This body joins a high-purity gas line to a component's port in a straight line. From the port's face as datum, it screws 9.7 to 10.2 mm into a 9/16-18 UNF thread and squeezes an O-ring, 11.89 mm bore by 1.98 mm cord, into a 12 degree cone 15.7 mm across and 2.5 mm deep; on the same axis, at most 28 mm outward, it coins an annealed gasket, 11.9 by 5.6 by 0.7 mm, on a 7.85 mm circle 0.35 to 0.5 mm proud, drawn up by a 9/16-18 nut needing 15.5 mm clear behind the tip. A 3/4 inch open spanner applies 30 N m, the gas runs from vacuum to 310 bar through a 4.6 mm line, baking reaches 150 °C, and 20,000 are needed a year.

The neck under the O-ring decides the material. At 12.2 mm it stretches the ring 2.6%, and with a 7.1 mm bore it has 77 mm² of metal. Preload of about 10.5 kN plus 6.0 kN from pressure gives at most 213 MPa before twist, too much for annealed 316L. I use cold-drawn 316L of 450 MPa yield, which also keeps the bead harder than the gasket.

Hexagon bar brings the 19.05 mm flats ready made, so everything else is turned. The 18.8 mm shoulder covers the port's cone and stops metal to metal, which fixes the ring's squeeze.

The wide bore narrows to 4.6 mm in a cone under the hexagon, with its edge chamfered against burrs. The bead stands 0.4 mm proud with a 0.8 mm crest. Its 1.6 mm foot blend admits a 1.5 mm tool nose, so one last sweep finishes land and crest together. The tip is 15.7 mm from the hexagon, which clears the nut.

CAD program (FreeCAD, mm):

```python
"""Body. Z runs outward along the axis from the stud's end; the port's face is at z = STUD_L."""

import FreeCAD as App
import Part
from FreeCAD import Vector
from math import acos, cos, degrees, radians, sin, tan

THREAD_D = 14.29  # basic size, drawn plain; the helix is cut just under it to class 2A
NECK_D = 12.2
CHAMFER = (THREAD_D - NECK_D) / 2
ROOT_R = 0.3  # where the necks meet the hexagon
HEX_AF = 19.05
HEX_L = 8.1
HEX_CORNER_R = 0.4
HEX_CHAMFER = 15  # degrees from the shoulder
SHOULDER_D = 18.8
STUD_L = 10
GROOVE_W = 2.4  # floor of the O-ring's neck: the ring fills 81% of its room in the port, 89% at 200 C
PORT_BORE = 7.1
PORT_SINK = 7.9
PORT_DEPTH = 12
STEP_ANGLE = 118  # cone between the two bores
STEP_BREAK = 0.3  # chamfer where that cone meets the small bore
SEAL_L = 15.7
RELIEF_W = 3.4
COLLAR_L = 4.1
NOSE_D = 11.4
NOSE_L = 3.2
EDGE_BREAK = 0.1
BORE = 4.6
BEAD_D = 7.85
BEAD_H = 0.4
BEAD_R = 0.8
FOOT_R = 1.6  # blend from the bead into the land
HEX_END = STUD_L + HEX_L
LENGTH = HEX_END + SEAL_L
LAND = LENGTH - BEAD_H
STEP_END = PORT_DEPTH + (PORT_BORE - BORE) / 2 / tan(radians(STEP_ANGLE / 2))
PORT_THREAD = (0, STUD_L - GROOVE_W)
SEAL_THREAD = (HEX_END + RELIEF_W, LENGTH - COLLAR_L)
CORNER_D = HEX_AF / sin(radians(60))
CORNER_DROP = (CORNER_D - SHOULDER_D) / 2 * tan(radians(HEX_CHAMFER))


def on_bead(angle, radius=BEAD_R):
    """A point of the bead's arc as (r, z), so many degrees outward from its crest."""
    return BEAD_D / 2 + radius * sin(radians(angle)), LENGTH - BEAD_R + radius * cos(radians(angle))


FOOT_ANGLE = degrees(acos(1 - BEAD_H / (BEAD_R + FOOT_R)))
FLARE_ANGLE = -45
BEAD_FOOT = (on_bead(FOOT_ANGLE, BEAD_R + FOOT_R)[0], LAND)
FLARE_TOP = on_bead(FLARE_ANGLE)
FLARE_END = (BORE / 2, FLARE_TOP[1] - (FLARE_TOP[0] - BORE / 2))


def thread_outline(start, end):
    """A thread at its major diameter, chamfered at both ends, as (r, z)."""
    return [(NECK_D / 2, start), (THREAD_D / 2, start + CHAMFER), (THREAD_D / 2, end - CHAMFER), (NECK_D / 2, end)]


def lines(*points):
    """Straight edges through (r, z) points."""
    return Part.makePolygon([Vector(r, 0, z) for r, z in points]).Edges


def arc(*points):
    """An arc through three (r, z) points."""
    return [Part.Arc(*[Vector(r, 0, z) for r, z in points]).toShape()]


half_step = radians(STEP_ANGLE / 2)
half_foot = radians(FOOT_ANGLE / 2)
root_mid = ROOT_R * (1 - cos(radians(45)))  # from the corner to the middle of its fillet, in r and in z

section = (
    lines(
        FLARE_TOP, FLARE_END,
        (BORE / 2, STEP_END + STEP_BREAK),
        (BORE / 2 + STEP_BREAK * sin(half_step), STEP_END - STEP_BREAK * cos(half_step)),
        (PORT_BORE / 2, PORT_DEPTH), (PORT_BORE / 2, (PORT_SINK - PORT_BORE) / 2), (PORT_SINK / 2, 0),
        *thread_outline(*PORT_THREAD),
        (NECK_D / 2, STUD_L - ROOT_R),
    )
    + arc(
        (NECK_D / 2, STUD_L - ROOT_R),
        (NECK_D / 2 + root_mid, STUD_L - root_mid),
        (NECK_D / 2 + ROOT_R, STUD_L),
    )
    + lines(
        (NECK_D / 2 + ROOT_R, STUD_L), (SHOULDER_D / 2, STUD_L), (CORNER_D / 2, STUD_L + CORNER_DROP),
        (CORNER_D / 2, HEX_END - CORNER_DROP), (SHOULDER_D / 2, HEX_END), (NECK_D / 2 + ROOT_R, HEX_END),
    )
    + arc(
        (NECK_D / 2 + ROOT_R, HEX_END),
        (NECK_D / 2 + root_mid, HEX_END + root_mid),
        (NECK_D / 2, HEX_END + ROOT_R),
    )
    + lines(
        (NECK_D / 2, HEX_END + ROOT_R),
        *thread_outline(*SEAL_THREAD),
        (NECK_D / 2, LENGTH - NOSE_L - EDGE_BREAK), (NECK_D / 2 - EDGE_BREAK, LENGTH - NOSE_L),
        (NOSE_D / 2, LENGTH - NOSE_L),
        (NOSE_D / 2, LAND - EDGE_BREAK), (NOSE_D / 2 - EDGE_BREAK, LAND), BEAD_FOOT,
    )
    + arc(
        BEAD_FOOT,
        (BEAD_FOOT[0] - FOOT_R * sin(half_foot), LAND + FOOT_R * (1 - cos(half_foot))),
        on_bead(FOOT_ANGLE),
    )
    + arc(on_bead(FOOT_ANGLE), on_bead(0), FLARE_TOP)
)
body = Part.Face(Part.Wire(section)).revolve(Vector(0, 0, 0), Vector(0, 0, 1), 360)

# Spanner flats
OVERRUN = 1  # the hexagon runs past both ends of the body
corners = [
    Vector(CORNER_D / 2 * cos(radians(a)), CORNER_D / 2 * sin(radians(a)), -OVERRUN)
    for a in range(30, 390, 60)
]
hexagon = Part.Face(Part.makePolygon(corners + corners[:1])).extrude(Vector(0, 0, LENGTH + 2 * OVERRUN))
hexagon = hexagon.makeFillet(HEX_CORNER_R, [e for e in hexagon.Edges if e.BoundBox.ZLength > LENGTH])

result = body.common(hexagon)
Part.show(result)
```
